Two toothed belts in a stirring drive are each tensioned by a roller on their smooth back. Design one roller that fits both places; 600 a year.

Each roller turns on a fixed post with an 8 mm seat, 36.2 long. On it sit two 608 bearings (8 × 22 × 7) with a 22 mm spacer between their inner rings. Measured up from the seat's lower end, the 9 mm wide belt runs from 4 to 13 in one place and from 23 to 32 in the other. The pulleys guide the belts sideways. Allow 50 N on the roller, at about 450 rpm. The drive is closed in and should run for years without care.

One roller covers both belt heights if it is plain and as long as the bearing stack: 7 + 22 + 7 = 36. Each belt then lies at least 4 from an end. It needs no flanges, since the pulleys guide the belts.

The outside is 28, which leaves a 3 mm wall round the 22 mm bearings. Each seat is 7 deep and bored to 22.03, so the outer ring slips in and is held by retaining compound, with no press force on the balls. Between the seats the bore is 19. That gives each ring a shoulder 1.5 high, and the shoulders are 22 apart like the spacer.

The off-centre belt loads one bearing more than the other, but 50 N is little for a 608. Aluminium 6061 is light to spin up and quick to turn. The ends have 0.5 chamfers, so a belt that is slipped on isn't cut.

CAD program (CadQuery, mm):

```python
"""Idler roller."""

import cadquery as cq

IDLER_D = 28
IDLER_L = 36


def section(outside, inside):
    """Half a turned piece, from (diameter, z) rising outside and inside."""
    return cq.Workplane("XZ").polyline([(d / 2, z) for d, z in [*outside, *inside[::-1]]]).close()


IDLER_OUTSIDE = [(IDLER_D - 1, 0), (IDLER_D, 0.5), (IDLER_D, IDLER_L - 0.5), (IDLER_D - 1, IDLER_L)]
IDLER_SEAT = 22.03  # a 608 bearing's outer ring, with room for retaining compound
IDLER_INSIDE = [(22.8, 0), (IDLER_SEAT, 0.4), (IDLER_SEAT, 7), (19, 7), (19, IDLER_L - 7), (IDLER_SEAT, IDLER_L - 7), (IDLER_SEAT, IDLER_L - 0.4), (22.8, IDLER_L)]

result = section(IDLER_OUTSIDE, IDLER_INSIDE).revolve(360, (0, 0, 0), (0, 1, 0))
```
